- Ties the two top side rails of a robot's frame together, under a removable lid.
- The side rails' inner faces are 187 mm apart. One M5 screw comes through each, on this rail's axis, and reaches 11 mm into it.
- The lid's foam seal lies on top, level with the side rails, which are 20 mm high.
- A 3 mm cable is clipped under the lid and crosses at mid-length. Its centre is 3.4 mm below the rail's top. It must lift away with the lid.
- From mid-length, a connector plate hangs on one side by M4 screws at −73 and −47 mm; a switch is held on the other by M4 at −60 mm.
- 40 a year, all alike.

Plate and switch need M4 threads on opposite sides, so a 20 mm slot-6 profile in 6063-T6 with slot nuts suits. It is cut to 187 mm, and its core is tapped M5, 15 mm deep, at each end for the 11 mm of screw.

The cable decides the rest. Its lower side lies 3.4 + 1.5 = 4.9 mm under the rail's top. A closed hole would trap it when the lid lifts, so I mill an open notch across the top, 6 mm deep, which leaves 1.1 mm below the cable. At 16 mm wide it gives 6.5 mm each side for a lid set down a little askew. Over the core the notch stops at the slot's floor and leaves the core whole. At that depth right across, though, it would leave a strip of the upper lip over each side slot, 1 mm high, 1.8 mm thick and 16 mm long, held only at its ends, which the cutter would bend or tear. So the notch goes 7.5 mm deep over the outer 3 mm of each side: that takes both strips away and doesn't touch the core.

CAD program (FreeCAD, mm):

```python
"""Cross rail. y points up."""

import FreeCAD as App
import Part
from FreeCAD import Vector

PITCH = {2.5: 0.45, 3: 0.5, 4: 0.7, 5: 0.8, 12: 1.0, 22: 1.0}
TUB_W = 230
TUB_T = 1.5
INNER_Y = TUB_W / 2 - TUB_T
PROFILE, SLOT_W, SLOT_LIP, SLOT_ROOM, SLOT_DEPTH, PROFILE_THREAD = 20, 6, 1.8, 11, 6, 15  # 20 x 20 slot 6 profile
POST_Y = INNER_Y - PROFILE / 2
CROSS_L = 2 * POST_Y - PROFILE
CROSS_NOTCH = (16, SLOT_DEPTH)  # the cable under the lid crosses the rail in it, and so lifts off with the lid
NOTCH_SIDE = (3, 7.5)  # how far in from each side the notch is deeper, and how deep, so that no strip of lip stays over the side slots
Z = Vector(0, 0, 1)


def profile_outline():
    """Corners of the slot profile's section."""
    half, lip, floor = PROFILE / 2, PROFILE / 2 - SLOT_LIP, PROFILE / 2 - SLOT_DEPTH
    wall = [(half, SLOT_W / 2), (lip, SLOT_W / 2), (lip, SLOT_ROOM / 2), (lip - 1.6, SLOT_ROOM / 2), (floor, floor - 1.1)]
    side = [(half, 0.5 - half), *((x, -y) for x, y in wall), *wall[::-1], (half, half - 0.5)]
    return [App.Rotation(Z, 90 * k).multVec(Vector(x, y, 0)) for k in range(4) for x, y in side]


def slot_profile(length, tapped_ends):
    """Along z from 0."""
    points = profile_outline()
    bar = Part.Face(Part.makePolygon(points + points[:1])).extrude(Vector(0, 0, length))
    bar = bar.cut(Part.makeCylinder((5 - PITCH[5]) / 2, length))
    if tapped_ends:
        for z in (0, length - PROFILE_THREAD):
            bar = bar.cut(Part.makeCylinder(2.5, PROFILE_THREAD, Vector(0, 0, z)))
    return bar


rail = slot_profile(CROSS_L, True)
notch_w, notch_depth = CROSS_NOTCH
notch_z = (CROSS_L - notch_w) / 2
rail = rail.cut(Part.makeBox(2 * PROFILE, notch_depth, notch_w, Vector(-PROFILE, PROFILE / 2 - notch_depth, notch_z)))
side_in, side_depth = NOTCH_SIDE
for s in (-1, 1):
    corner = Vector(s * PROFILE / 2 - side_in, PROFILE / 2 - side_depth, notch_z)
    rail = rail.cut(Part.makeBox(2 * side_in, side_depth, notch_w, corner))

result = rail.removeSplitter()
Part.show(result)
```
